A servo motor bolts to a right-angle gearbox, and a bevel pinion on the motor's shaft reaches into mesh. Casting and machining errors shift that pinion, so the joint needs a spacer, chosen at assembly.

- Thickness needed: 0.3 to 0.7 mm, nominally 0.5 mm.
- Motor spigot: 46 mm diameter, on the motor axis, which is the datum. An O-ring on it already seals the joint.
- Four M5 screws: two at 45 mm above the axis, 17 mm to each side, and two at 53 mm below it, 19.2 mm to each side.
- Room: 60 mm wide, from 62 mm below the axis to 55 mm above.
- The joint must stay square when the screws are tight.
- The motor may come off and go back several times.
- 3,000 fitted a year.

Thickness is all that this part contributes, so it should be flat sheet that does not creep under the screws. I use DC01 steel, laser-cut and oiled, in a set from 0.3 to 0.7 mm. One outline serves every thickness.

It is a single plate and not four washers, so all four screws clamp the same sheet and the motor cannot tilt. It is 54 mm wide and 110 mm high, with 6 mm corners, and reaches 6 mm past the upper and lower screw centres.

The middle hole is 46.5 mm, which drops over the spigot with 0.25 mm all round and leaves the centring to the spigot. Beside it 3.75 mm of sheet remains. The screw holes are 5.5 mm.

The part in CadQuery (millimetres):

```python
"""Motor shim."""

import cadquery as cq

CLEARANCE = {3: 3.4, 4: 4.5, 5: 5.5, 6: 6.6}
SHIM = 0.5  # the middle of a set from 0.3 to 0.7, picked from the measured sizes
MOTOR_SPIGOT_D = 46
MOTOR_SCREW_HIGH, MOTOR_SCREW_LOW = (17, 45), (19.2, -53)  # four M5 from outside: two through the housing's lug, two through the plate under the body
MOTOR_SHIM_HALF, MOTOR_SHIM_EDGE = 27, 6
HIGH_SCREWS, LOW_SCREWS = ([(-x, y), (x, y)] for x, y in (MOTOR_SCREW_HIGH, MOTOR_SCREW_LOW))
MOTOR_SHIM_HOLES = [([(0, 0)], MOTOR_SPIGOT_D + 0.5), (HIGH_SCREWS + LOW_SCREWS, CLEARANCE[5])]
MOTOR_SHIM_SPAN, MOTOR_SHIM_CORNER = (MOTOR_SCREW_LOW[1] - MOTOR_SHIM_EDGE, MOTOR_SCREW_HIGH[1] + MOTOR_SHIM_EDGE), 6

low, high = MOTOR_SHIM_SPAN
shim = (
    cq.Workplane("XY")
    .center(0, (low + high) / 2)
    .rect(2 * MOTOR_SHIM_HALF, high - low)
    .extrude(SHIM)
    .edges("|Z")
    .fillet(MOTOR_SHIM_CORNER)
)
for places, d in MOTOR_SHIM_HOLES:
    shim = shim.faces(">Z").workplane(origin=(0, 0, 0)).pushPoints(places).hole(d)

result = shim
```
